Background: a toy's drive motor ends in a planetary stage, and this part turns the planets' motion into a socket for the builder's axle. Distances run inward from a plane 0.1 mm ahead of the motor's front face.

- The nylon housing has a plain bore, 7.0 mm at the front and 7.18 mm at 9.3 mm. There a floor begins, and behind it a room 18.1 mm across.
- A cross axle, 4.8 mm over arms of 1.8 mm, is pushed in by hand to 7.9 mm.
- Three acetal planets with 2.2 mm bores turn between 14.5 and 16.9 mm, at 6 mm radius.
- The next stage starts at 17.0 mm. Its 2 mm pilot reaches forward to 12.9 mm and needs a bearing.
- Output is 207 rpm, 0.065 N m rated and 0.15 N m at stall. Grease is allowed.
- 20,000 a year.

Socket, bearing and planet pegs all turn together, so they are one piece. Acetal runs well in the nylon housing. The planets are acetal too, which is a poor pair dry, so the pegs rely on the grease.

The hub is 6.8 mm across, 0.2 mm less than the bore, and follows its draft. A blind cross hole 7.7 mm deep leaves about 1 mm of wall over the axle's tips. An 8.6 mm shoulder bears on the housing's floor and takes the pull when an axle is drawn out.

The planets sit well behind that floor. A thick neck therefore reaches back to a plate 17.6 mm across and 1.2 mm thick. Its three pegs are 2 mm thick. At stall each takes 150 / (3 x 6) = 8.3 N, and bending at the root is 8.3 x 1.3 / 0.785 = 14 MPa.

A 2.2 mm bore behind the socket guides the next stage's pilot. The injection mould parts at the plate and needs no slides.

The model, in CadQuery:

```python
"""Output carrier of the drive motor. Its shoulder bears on the housing's floor.

Its neck reaches across the room that a third stage fills in the steering motor, which has the same housing.
"""

import math
import cadquery as cq

U = 8
GAP = 0.1  # each block stands this far inside its cell
THICK = U - 2 * GAP  # along a hole
DRAFT = 0.55
SLOPE = math.tan(math.radians(DRAFT))
GRIP = 0.03  # interference of cross holes and stud seats: the system's own, which a hand can push together; it wants moulds held to 0.01
RUN = 0.2  # play of the running fits in motors, tracks and turntable
AXLE, ARM = 4.8, 1.8
MOUTH = 0.3
FINE_MODULE, SUN_TEETH, PLANET_TEETH, SLOW_SUN_TEETH = 0.5, 9, 15, 15
ANNULUS_TEETH = SUN_TEETH + 2 * PLANET_TEETH
SUNS = {"drive": (SUN_TEETH, SUN_TEETH), "steer": (SLOW_SUN_TEETH, SUN_TEETH, SUN_TEETH)}  # from the socket inward: 28 and 102 to 1
CHAMBER, SPIDER_D, SPIDER_THICK, STAGE_LONG = 9.3, 17.6, 1.2, 3.8
PLATES = [CHAMBER + GAP + k * STAGE_LONG for k in range(3)]  # the carriers' front faces
PLANET_PEG = 2
OUTPUT_HUB = 7
THRUST_D = 8.6


def turned(points):
    """A body of revolution from (radius, height) points about Z."""
    return cq.Workplane("XZ").polyline(points).close().revolve(360, (0, 0, 0), (0, 1, 0))


def cross(workplane, less=0):
    """The outline of a cross axle, drawn on the workplane."""
    a, r = (ARM - less) / 2, (AXLE - less) / 2
    b = math.sqrt(r**2 - a**2)
    return (
        workplane.moveTo(b, -a)
        .threePointArc((r, 0), (b, a))
        .lineTo(a, a)
        .lineTo(a, b)
        .threePointArc((0, r), (-a, b))
        .lineTo(-a, a)
        .lineTo(-b, a)
        .threePointArc((-r, 0), (-b, -a))
        .lineTo(-a, -a)
        .lineTo(-a, -b)
        .threePointArc((0, -r), (a, -b))
        .lineTo(a, -a)
        .close()
    )


def cross_hole(z, long=THICK):
    """Standard blind cross hole for a 4.8 axle, going up from a flared mouth at z."""
    bottom = cq.Workplane("XY", origin=(0, 0, z))
    mouth = cross(cross(bottom, GRIP - 2 * MOUTH).workplane(offset=MOUTH), GRIP).loft(ruled=True)
    hole = cross(cq.Workplane("XY", origin=(0, 0, z)), GRIP).extrude(long)
    return hole.union(mouth)


def orbit(sun):
    return (sun + ANNULUS_TEETH) * FINE_MODULE / 4


def spider(z, sun):
    """A planet carrier's plate from z, with the three pegs for the planets round that sun."""
    return (
        cq.Workplane("XY", origin=(0, 0, z))
        .circle(SPIDER_D / 2)
        .extrude(SPIDER_THICK)
        .polarArray(orbit(sun), 0, 360, 3)
        .circle(PLANET_PEG / 2)
        .extrude(STAGE_LONG - GAP)
        .faces(">Z")
        .edges()
        .chamfer(MOUTH)
    )


motor = "drive"

hub, plate, shoulder = (OUTPUT_HUB - RUN) / 2, PLATES[-len(SUNS[motor])], PLATES[0]
neck = turned([(0, 2 * GAP), (hub - MOUTH, 2 * GAP), (hub, 2 * GAP + MOUTH), (hub + CHAMBER * SLOPE, shoulder), (THRUST_D / 2, shoulder),
               (THRUST_D / 2 + GAP, plate + GAP), (0, plate + GAP)])
bore, top = (PLANET_PEG + RUN) / 2, plate + SPIDER_THICK
peg_hole = turned([(0, CHAMBER - 0.4), (bore, CHAMBER - 0.4), (bore, top - MOUTH), (bore + MOUTH, top), (0, top)])

result = (
    spider(plate, SUNS[motor][0])
    .union(neck)
    .cut(cross_hole(2 * GAP, THICK - GAP))
    .cut(peg_hole)
)
```
